This member runs along the top of a show figure's frame and carries its tail. Measure lengths rearward from the axis of a 16 mm cross bar at the front, and heights from the floor.

- The cross bar lies against the front end, 1,446 mm up. Two springs pull it forward with up to 480 N each, 95 mm either side of the middle.
- Three 40 mm square uprights end 1,421 mm up, at 48, 538 and 1,168 mm.
- A 10 mm cross rod rests on top at 1,408 mm, its underside 1,471 mm up.
- The tail's bracket has an upright front face at 1,580 mm.

Behind that face, the bracket and its bearings weigh at most 100 N at 50 mm and the tail 150 N at 700 mm. A visitor may push with 200 N at the tail's tip, 1,770 mm behind it. All joints are permanent. The frame stands in damp air. We build 40 a year.

The uprights' tops and the cross rod leave exactly 50 mm of height, and the cross bar sits at the middle of it. A 50 × 50 mm square tube fills that, with flat faces to weld the uprights and the cross rod to.

Length follows from the ends: 1,580 less the bar's 8 mm radius gives 1,572 mm, sawn square.

The worst section is over the last upright, 412 mm ahead of the bracket. The moment there is 200 × 2.18 + 150 × 1.11 + 100 × 0.46 = 650 N·m. With a 3 mm wall the section modulus is about 7.8 cm³, so the stress is 83 MPa. S235 carries that with a factor of 2.8, and it welds without preheating.

One straight piece avoids a splice in the overhang. Primer and top coat follow welding, but they don't reach the inside. With its front end left open, the cross bar would cover only 16 mm of the 44 mm opening, so damp air would get in and the tube would rust from within. The bar would also touch nothing there but the edges of two 3 mm walls. So before the bar goes on, a 4 mm steel plate, 43 × 43 mm with its corners rounded, is let in flush with that end, welded all round and ground flat. It closes the front end and gives the bar a face to be welded to. The bracket's face, also welded all round, closes the rear end.

The model, in CadQuery:

```python
"""Spine, drawn on end: z runs rearward from its front end, which lies 8 mm behind the cross bar's axis.
Its middle line, x = y = 0, lies 1,446 mm above the floor.
"""

import cadquery as cq

TAIL_PIVOT = (1040, 0, 1220)
TRUSS_TUBE = (50, 3)  # square: width, wall
PLATE, THIN = 8, 4
YOKE_BACK = 60
SPINE_X = (-600, TAIL_PIVOT[0] - YOKE_BACK - PLATE)


def closed_spine():
    """The tube with a plate let in flush with its front end. The plate is drawn with its weld, which fills the gap round it and runs into the walls."""
    width, wall = TRUSS_TUBE
    length = SPINE_X[1] - SPINE_X[0]
    bore = (
        cq.Workplane("XY", origin=(0, 0, THIN))
        .rect(width - 2 * wall, width - 2 * wall)
        .extrude(length)
        .edges("|Z")
        .fillet(wall)
    )
    return (
        cq.Workplane("XY")
        .rect(width, width)
        .extrude(length)
        .edges("|Z")
        .fillet(2 * wall)
        .cut(bore)
    )


result = closed_spine()
```
